- Left wall of a prize chute and of the bin below it. Toys of 300 g fall past, and nothing may catch them.
- Datum: y back from the cabinet posts' front, z up from the ground.
- Chute: y = 27 to 258, up to a wooden floor whose underside is at z = 735. Two floor screws go in 13 mm outside the wall, at y = 90 and 225. Beside this wall the floor starts at y = 53; in front of it a cabinet post, up to y = 50, stands 15 mm outside the wall's inner face.
- Bin: y = 3.5 to 420. Roof at z = 467.7 behind the chute; the front opens below z = 494. Its floor falls 9 degrees to the back from z = 192.
- Front, back and floor sheets are joined to this wall, each reaching up to 13 mm outside it.
- A light sensor outside, centred at y = 142.5, z = 560: two M3 studs 160 mm apart and three beams 55 mm apart.
- 400 a year.

A falling toy must meet only flat sheet. So every rim folds outward, and the neighbouring sheets lap onto the rims from outside and are spot-welded there. Thirteen millimetres is enough for the welds.

The wall is one piece of 1 mm DC01 for chute and bin together, about 609 mm high and 416 mm deep, so there is no seam where the shaft opens into the bin. It is laser-cut and folded, and powder coated once the whole chute is welded. The rims are separate lengths that stop short of the corners, because two folds can't meet there.

The top has a wider flange of 20 mm. It lies under the wooden floor and takes its two screws in 2.7 mm pilot holes. It runs on forward to y = 33, because a flange that ended with the floor would leave the wall's bare top edge beside an open gap of 14 x 25 mm to the post, where a falling toy's leg can hang. Ahead of y = 70 it is 13 mm wide, which leaves 2 mm to the post and a slot of 5 mm to the front rim. That rim stops 8 mm below the top, so that 3 mm of sheet is left between the reliefs of the two folds. For the sensor there are two 3 mm holes for clinched studs, drilled for a close fit and masked from powder, and three 8 mm windows for the beams.

CAD program (build123d, mm):

```python
"""Left chute side."""

import math
from build123d import *

X, Y, Z = Vector(1, 0, 0), Vector(0, 1, 0), Vector(0, 0, 1)
BOTH = (1, -1)
UNDER_FACE = (Align.CENTER, Align.CENTER, Align.MAX)


def facing(way, points):
    """A plane at each point that looks along way: where a screw's head bears, or a hole starts."""
    return [Plane(p, z_dir=way) for p in points]


def side(x):
    """An upright plane that looks to the right; its coordinates are y and z."""
    return Plane((x, 0, 0), x_dir=Y, z_dir=X)


def polar(length, degrees):
    return Vector(length * math.cos(math.radians(degrees)), length * math.sin(math.radians(degrees)), 0)


PAN = 1.5
PANEL = 1
BRACKET = 2
ACRYLIC = 3
PILOT = 2.7
WAIST = 725                                 # underside of the side rails that carry the wooden floor
FLOOR_UNDER, FLOOR_THICK = WAIST + 10, 15
FLOOR_TOP = FLOOR_UNDER + FLOOR_THICK
DOOR_FACE = -3
KNUCKLE = 5.4
LEAF = 1.5
LOWER_BACK = DOOR_FACE + PAN
FLAP_X = -177
FLAP_AXIS = Vector(FLAP_X, LOWER_BACK + KNUCKLE / 2 + 0.1, 464)
FLAP_FRONT = LOWER_BACK + LEAF
FLAP_THICK = 5                              # the flap in the bin's mouth swings in and stops under the bin's roof
CHUTE_LEFT, CHUTE_RIGHT, CHUTE_FRONT, CHUTE_BACK, CHUTE_RIM = -337, -67, 27, 258, 13
CHUTE_MIDDLE = (CHUTE_LEFT + CHUTE_RIGHT) / 2
BIN_FRONT, BIN_BACK, BIN_SILL, BIN_BROW, BIN_SLOPE = LOWER_BACK + 5, 420, 192, 494, 9
BIN_ROOF = FLAP_AXIS.Z + FLAP_FRONT + FLAP_THICK - FLAP_AXIS.Y
BIN, BIN_LONG = Location((CHUTE_MIDDLE, BIN_FRONT, BIN_SILL), (-BIN_SLOPE, 0, 0)), (BIN_BACK - BIN_FRONT) / math.cos(math.radians(BIN_SLOPE))
SENSOR_AT = ((CHUTE_FRONT + CHUTE_BACK) / 2, 560)
SENSOR_EARS = 80
BEAM_PITCH = 55
SENSORS = [Plane((x, *SENSOR_AT), x_dir=Y, z_dir=way).location for x, way in ((CHUTE_RIGHT + PANEL, X), (CHUTE_LEFT - PANEL, -X))]


def moved(planes, *frames):
    """The planes, as they lie in each of the frames."""
    return [Plane(frame * p.location) for frame in frames for p in planes]


def sensor_seats(*places):
    return moved(facing(Z, [(s * SENSOR_EARS, 0, BRACKET) for s in BOTH]), *places)


GUARD_SEATS = facing(-X, [(CHUTE_RIGHT - ACRYLIC, y, 712) for y in (60, 220)]) + facing(-Y,
        [(x, CHUTE_BACK - ACRYLIC, 712) for x in (-300, -120)])
HANGER_SEATS = facing(Z, [(x, y, FLOOR_TOP) for x in (CHUTE_LEFT - 13, CHUTE_RIGHT + 13) for y in (90, 225)])


def outline(corners, grow=0):
    """A polygon; a corner's third number is its radius."""
    with BuildSketch() as sketch:
        Polygon(*[c[:2] for c in corners], align=None)
        for a, b, *radius in corners:
            if radius:
                fillet(sketch.vertices().sort_by_distance((a, b, 0))[0], radius[0])
        if grow:
            offset(amount=grow, kind=Kind.INTERSECTION)
    return sketch.sketch.face()


def rectangle(a0, b0, a1, b1, radius=0):
    return outline([(a, b, radius) if radius else (a, b) for a, b in ((a0, b0), (a1, b0), (a1, b1), (a0, b1))])


def pad(plane, face, amount, mode=Mode.ADD):
    """Extrudes a face, drawn in the plane's coordinates, along the plane's normal."""
    extrude(plane * face, amount, dir=plane.z_dir, mode=mode)


def cut(plane, face, amount):
    pad(plane, face, amount, Mode.SUBTRACT)


def holes(seats, diameter, depth, start=0):
    """Round holes, from start below each seat to depth below it."""
    with Locations(*[p.offset(-start) for p in seats]):
        Cylinder(diameter / 2, depth - start, align=UNDER_FACE, mode=Mode.SUBTRACT)


def flange(start, end, out, up, length, thick, angle=90):
    """Folds a flange up from a sheet's edge, with an inner radius of one thickness and a relief at each end.
    start to end is the outer corner line, out points over the edge, and length is measured outside."""
    start, end = Vector(start), Vector(end)
    if (end - start).dot(out.cross(up)) < 0:
        start, end = end, start
    plane, span = Plane(start, x_dir=out, z_dir=out.cross(up)), (end - start).length
    setback, relief = 2 * thick * math.tan(math.radians(angle / 2)), 2.5 * thick
    cut(plane, rectangle(-setback, 0, 0, thick), span)
    for at in (-relief, span):
        cut(plane.offset(at), rectangle(-setback - thick / 2, 0, 0, thick), relief)
    centre, tip = Vector(-setback, 2 * thick), polar(length, angle)
    with BuildSketch() as section:
        with BuildLine():
            outer = CenterArc(centre, 2 * thick, -90, angle)
            inner = CenterArc(centre, thick, -90, angle)
            Polyline(outer @ 1, tip, tip + polar(thick, angle + 90), inner @ 1)
            Line(inner @ 0, outer @ 0)
        make_face()
    pad(plane, section.sketch.face(), span)


x = CHUTE_LEFT
way = -X

top, gap, along = FLOOR_UNDER, CHUTE_RIM + 3, Plane(BIN).y_dir
slope = lambda s: (BIN_FRONT + along.Y * s, BIN_SILL + along.Z * s)
low = slope(BIN_LONG)[1]
rims = [((CHUTE_FRONT, BIN_BROW + 5), (CHUTE_FRONT, top - 8), -Y), ((CHUTE_BACK, BIN_ROOF + gap), (CHUTE_BACK, top - 6), Y),
        ((CHUTE_BACK + gap, BIN_ROOF), (BIN_BACK - 8, BIN_ROOF), Z), ((BIN_BACK, low + 8), (BIN_BACK, BIN_ROOF - 8), Y),
        (slope(30), slope(BIN_LONG - 8), -Plane(BIN).z_dir)]
with BuildPart() as wall:
    pad(side(x), outline([(CHUTE_FRONT, top), (CHUTE_FRONT, BIN_BROW), (BIN_FRONT, BIN_BROW), slope(0), slope(BIN_LONG),
                          (BIN_BACK, BIN_ROOF, 3), (CHUTE_BACK, BIN_ROOF), (CHUTE_BACK, top)]), way.X * PANEL)
    for start, end, out in rims:
        flange((x, *start), (x, *end), out, way, CHUTE_RIM, PANEL)
    flange((x, 33, top), (x, CHUTE_BACK - 15, top), Z, way, 20, PANEL)
    cut(Plane.XY.offset(top), rectangle(x - 20, 33, x - CHUTE_RIM, 70), -PANEL)  # narrower beside the cabinet post
    holes(GUARD_SEATS, PILOT, 5)
    holes(HANGER_SEATS, PILOT, 17)
    holes(sensor_seats(*SENSORS), 3, BRACKET + PANEL)
    holes(moved(facing(Z, [(k * BEAM_PITCH, 0, 0) for k in (-1, 0, 1)]), *SENSORS), 8, PANEL)

result = wall.part
```
